Carries a servo motor's rotor and drives a belt pulley. Distances run from the motor's mounting face.

- Ahead: a pulley on a 19 h6 end reaching 40 mm, with a 6 x 6 x 25 mm key and an M6 centre thread. A seal lip for 20 mm runs just behind the face.
- Behind: a bearing of 20 mm bore from 4 to 16 mm, which the shaft enters from the rear, and one of 15 mm bore from 71 to 80 mm.
- Rotor core: 22 mm bore, from 26 to 66 mm, between two 3 mm end rings of 21.98 mm bore. A tab in the core's bore, 4.9 mm wide, reaches in to 10 mm from the axis.
- Tail: takes a 5 mm stem, 5 mm long, and must end before 81 mm.
- Loads: 7.2 N m, 390 N across at 20 mm ahead, 150 N rearward, 4,000 rpm.
- Volume: 5,000 a year.

The sizes follow from the pulley and bearings, and stress is low: at most 15 MPa of bending, under the front bearing. Plain C45 is strong enough, turned from bar, with its seats ground. It is too soft for the seal, whose lip rubs at 4.2 m/s at 4,000 rpm and would wear a track in it. The seal's land is therefore induction-hardened to 55 HRC, then plunge-ground.

A 26 mm collar from 16 to 23 mm behind the face is the shoulder for both the front bearing and the rotor. The core, its end rings and the rear bearing go on from the tail. The bearing seats are 20.01 and 15.01 mm for a light press. The seal's land is 19.98 mm, so the front bearing slides over it before it reaches its seat. A groove of 19 mm diameter takes a circlip, which passes the rearward thrust to that bearing.

The core seat is 22.04 mm, a press of 0.04 mm. A groove 5 mm wide, with its floor 9.8 mm from the axis, takes the core's tab in case the press slips. The tail's 5 mm hole is 7 mm deep and leaves room for surplus adhesive under the stem.

The countersinks at both ends are 60 degrees, to seat the 60-degree centres of a grinder, which would bear only on the inner edges of 90-degree ones. Their mouths are 8.8 mm in front and 6 mm at the tail, which makes them 2.4 and 0.9 mm deep.

The model, in CadQuery:

```python
"""Shaft."""

import math
import cadquery as cq

LEAD_IN = 0.5
STACK_AT = 26
FRONT_BEARING, REAR_BEARING = (20, 42, 12), (15, 32, 9)
FRONT_BEARING_AT, REAR_BEARING_AT = 4, 71
FRONT_BEARING_END = FRONT_BEARING_AT + FRONT_BEARING[2]
SHAFT_CLIP_SLOT = 1.3
SHAFT_CLIP_GROOVE = 19
SHAFT_D, SHAFT_OUT, SHAFT_CHAMFER = 18.99, 40, 1
LAND_D, LAND_OUT = 19.98, 5  # the seal's land, induction-hardened to 55 HRC, then plunge-ground
SEAT_FIT = 0.01  # k5
CENTRE_M, CENTRE_SINK = 6, 8.8
CENTRE_DRILL, CENTRE_TAP_DEPTH, CENTRE_DEPTH = 5, 12, 16
KEY_W, KEY_L, KEY_DEPTH, KEY_AT, KEY_FIT = 6, 25, 3.5, 23.5, 0.03  # P9
GROOVE_W = 5
GROOVE_FLOOR = 9.8
ABUTMENT_D, CORE_SEAT_D, CORE_FIT, TAIL_SHOULDER_D, TAIL_END = 26, 22, 0.04, 19.5, 80.5
BALANCE_T = 3
STEM_D = 5
STEM_HOLE_L = 7


def tan(angle):
    return math.tan(math.radians(angle))


def turned(points):
    """A solid turned about z from a half section through points (radius, z)."""
    return cq.Workplane("XZ").polyline(points).close().revolve(360, (0, 0, 0), (0, 1, 0))


def tapped_hole(major, drill, tap_depth, depth, sink):
    """A blind tapped hole that runs down from z = 0, with a 60-degree countersink."""
    return turned([(0, 0), (sink / 2, 0), (major / 2, (major - sink) / 2 / tan(30)), (major / 2, -tap_depth), (drill / 2, -tap_depth),
                   (drill / 2, -depth), (0, -depth - drill / 2 / tan(70))])


def shaft_profile():
    """Radius and z along the shaft, from its tip to its tail."""
    end, land, groove, seat = SHAFT_D / 2, LAND_D / 2, SHAFT_CLIP_GROOVE / 2, (FRONT_BEARING[0] + SEAT_FIT) / 2
    abutment, core, tail = ABUTMENT_D / 2, (CORE_SEAT_D + CORE_FIT) / 2, (REAR_BEARING[0] + SEAT_FIT) / 2
    core_from, core_to = BALANCE_T - STACK_AT, 1 - REAR_BEARING_AT  # the seat runs 1 past the rear balance ring
    return [(end - SHAFT_CHAMFER, SHAFT_OUT), (end, SHAFT_OUT - SHAFT_CHAMFER), (end, LAND_OUT + 0.4), (land, LAND_OUT - 0.4),
            (land, SHAFT_CLIP_SLOT - FRONT_BEARING_AT), (groove, SHAFT_CLIP_SLOT - FRONT_BEARING_AT), (groove, -FRONT_BEARING_AT),
            (seat, -FRONT_BEARING_AT), (seat, -FRONT_BEARING_END), (abutment - 0.3, -FRONT_BEARING_END), (abutment, -FRONT_BEARING_END - 0.3),
            (abutment, core_from + 0.3), (abutment - 0.3, core_from), (core, core_from), (core, core_to),
            (TAIL_SHOULDER_D / 2, -REAR_BEARING_AT), (tail, -REAR_BEARING_AT), (tail, LEAD_IN - TAIL_END), (tail - LEAD_IN, -TAIL_END)]


centre = tapped_hole(CENTRE_M, CENTRE_DRILL, CENTRE_TAP_DEPTH, CENTRE_DEPTH, CENTRE_SINK).translate((0, 0, SHAFT_OUT))
stem_hole = turned([(0, -TAIL_END), (STEM_D / 2 + LEAD_IN, -TAIL_END), (STEM_D / 2, LEAD_IN / tan(30) - TAIL_END), (STEM_D / 2, STEM_HOLE_L - TAIL_END),  # 60-degree countersink
                    (0, STEM_HOLE_L + STEM_D / 2 / tan(70) - TAIL_END)])
keyway = (
    cq.Workplane("YZ")
    .workplane(offset=SHAFT_D / 2 - KEY_DEPTH)
    .center(0, KEY_AT)
    .slot2D(KEY_L + KEY_FIT, KEY_W - KEY_FIT, 90)
    .extrude(KEY_W)
)
groove = (
    cq.Workplane("YZ")
    .workplane(offset=GROOVE_FLOOR)
    .center(0, -(STACK_AT + REAR_BEARING_AT) / 2)
    .slot2D(REAR_BEARING_AT - STACK_AT + GROOVE_W, GROOVE_W, 90)
    .extrude(GROOVE_W)
)
shaft = turned([(0, SHAFT_OUT), *shaft_profile(), (0, -TAIL_END)]).cut(centre).cut(stem_hole).cut(keyway).cut(groove)

result = shaft
```
